- Holds at least 2 litres of petrol and oil mix on a drone. It is vented, so it sees no pressure.
- Held by two horizontal 3 mm plates, 48 mm apart between their inner faces. Each has an opening of 140 x 130 mm with 20 mm corners, edged with rubber that takes 1.5 mm all round and on both faces.
- The tank is lowered into the bottom plate before the top one goes on. It must then be trapped without screws.
- Filler: M52 x 2 screw cap on top, sealing on the neck's end.
- Outlet: a push-in rubber fitting for a 10 mm hole in the middle of the floor, with a groove 3.2 mm long. Its standpipe ends 164 mm above the floor's outside and must open above the fuel.
- Engine vibration; 120 tanks a year.

At 120 a year, a seamless hollow tank points to rotational moulding, whose mould sees no pressure and stays cheap. HDPE withstands petrol and vibration. The wall is 3 mm, which suits the outlet's groove.

A belt round the middle does the holding. The body is 136 x 126 mm where it passes the plates, and swells to about 145 x 135 mm between them. The belt's sloping shoulders squeeze the rubber edges, so the tank can move neither up nor down.

The mould parts at the belt. Below it the sides draw in 3 mm, and above it 1.5 mm, so both halves release.

The body is 155 mm high and holds about 2.3 litres. The neck rises to 171 mm, so the 164 mm standpipe opens inside it, above the fuel. The neck is opened to 46 mm and threaded on the lathe, and the outlet hole is drilled.

CAD program (build123d, mm):

```python
"""Fuel tank. Heights count from the ground under the drone: the floor's outside is at z = 248, the plates' inner faces at 297 and 345."""

import math
from functools import cache
from build123d import *

ARM_Z = 321
CLAMP_SIZE = 48
DECK_LOW, DECK_HIGH = ARM_Z - CLAMP_SIZE / 2, ARM_Z + CLAMP_SIZE / 2  # the plates' inner faces
TANK_SIZE = (136, 126)
TANK_CORNER = 18
TANK_EDGE = 12
TANK_WALL = 3
TANK_ROWS = [(248, -3), (DECK_LOW + 0.3, 0), (DECK_LOW + 4.3, 4), (ARM_Z, 4.4), (DECK_HIGH - 4.3, 4), (DECK_HIGH - 0.3, 0), (403, -1.5)]  # height, growth
TANK_FLOOR = TANK_ROWS[0][0]
TANK_TOP = TANK_ROWS[-1][0]
NECK_D = 52
NECK_BORE = 46
NECK_TOP = 419
OUTLET_D = 10
UP, DOWN = (Align.CENTER, Align.CENTER, Align.MIN), (Align.CENTER, Align.CENTER, Align.MAX)


def chamfered(profile):
    """A turned profile's corner points, with its chamfers."""
    points = []
    for k, (r, z, *edge) in enumerate(profile):
        if not edge:
            points.append((r, z))
            continue
        for other in (profile[k - 1], profile[(k + 1) % len(profile)]):
            share = edge[0] / math.hypot(other[0] - r, other[1] - z)
            points.append((r + (other[0] - r) * share, z + (other[1] - z) * share))
    return points


def turn(profile, plane=Plane.XY, mode=Mode.ADD):
    """Revolves a profile about the plane's normal."""
    with BuildSketch(Plane(plane.origin, plane.x_dir, -plane.y_dir)) as section:
        Polygon(*chamfered(profile), align=None)
    revolve(section.sketch, Axis(plane.origin, plane.z_dir), mode=mode)


def rod(d, length, plane=Plane.XY, at=((0, 0),), mode=Mode.ADD):
    """Cylinders that stand on a plane; a negative length goes into it."""
    with Locations(*[plane * Pos(*p) for p in at]):
        Cylinder(d / 2, abs(length), align=UP if length > 0 else DOWN, mode=mode)


def drill(d, depth, plane, at=((0, 0),)):
    rod(d, -depth, plane, at, Mode.SUBTRACT)


def level(z):
    return Plane.XY.offset(z)


def under(z):
    """The plane at height z, looking down; x stays, y is mirrored."""
    return Plane((0, 0, z), (1, 0, 0), (0, 0, -1))


def tank_body(inset):
    """The tank's outside, or with an inset the room in it."""
    rows = [(TANK_FLOOR + inset, TANK_ROWS[0][1] * (1 - inset / (TANK_ROWS[1][0] - TANK_FLOOR))), *TANK_ROWS[1:-1], (TANK_TOP - inset, TANK_ROWS[-1][1])]
    lift = [0, 0.4, 0.4, 0, -0.4, -0.4, 0]  # keeps the wall even over the belt's shoulders
    rows = [(z + inset * k, grow - inset) for (z, grow), k in zip(rows, lift)]
    with BuildPart() as tank:
        for (z, grow), (next_z, next_grow) in zip(rows, rows[1:]):
            with BuildSketch(level(z)):
                RectangleRounded(TANK_SIZE[0] + 2 * grow, TANK_SIZE[1] + 2 * grow, TANK_CORNER + grow)
            extrude(amount=next_z - z, taper=math.degrees(math.atan2(grow - next_grow, next_z - z)))
        ends = tank.faces().sort_by(Axis.Z)
        fillet(ends[0].edges() + ends[-1].edges(), TANK_EDGE - inset)
    return tank.part


@cache
def make_fuel_tank():
    outside, room = tank_body(0), tank_body(TANK_WALL)
    with BuildPart() as tank:
        add(outside)
        turn([(0, TANK_TOP - 1), (NECK_D / 2, TANK_TOP - 1), (NECK_D / 2, NECK_TOP, 1.2), (0, NECK_TOP)])
        add(room, mode=Mode.SUBTRACT)
        drill(NECK_BORE, 30, level(NECK_TOP))
        fillet([e for e in tank.edges().filter_by(GeomType.CIRCLE) if abs(2 * e.radius - NECK_BORE) < 0.01 and e.center().Z < TANK_TOP], TANK_WALL)
        drill(OUTLET_D, 10, under(TANK_FLOOR))
    return tank.part


result = make_fuel_tank()
```
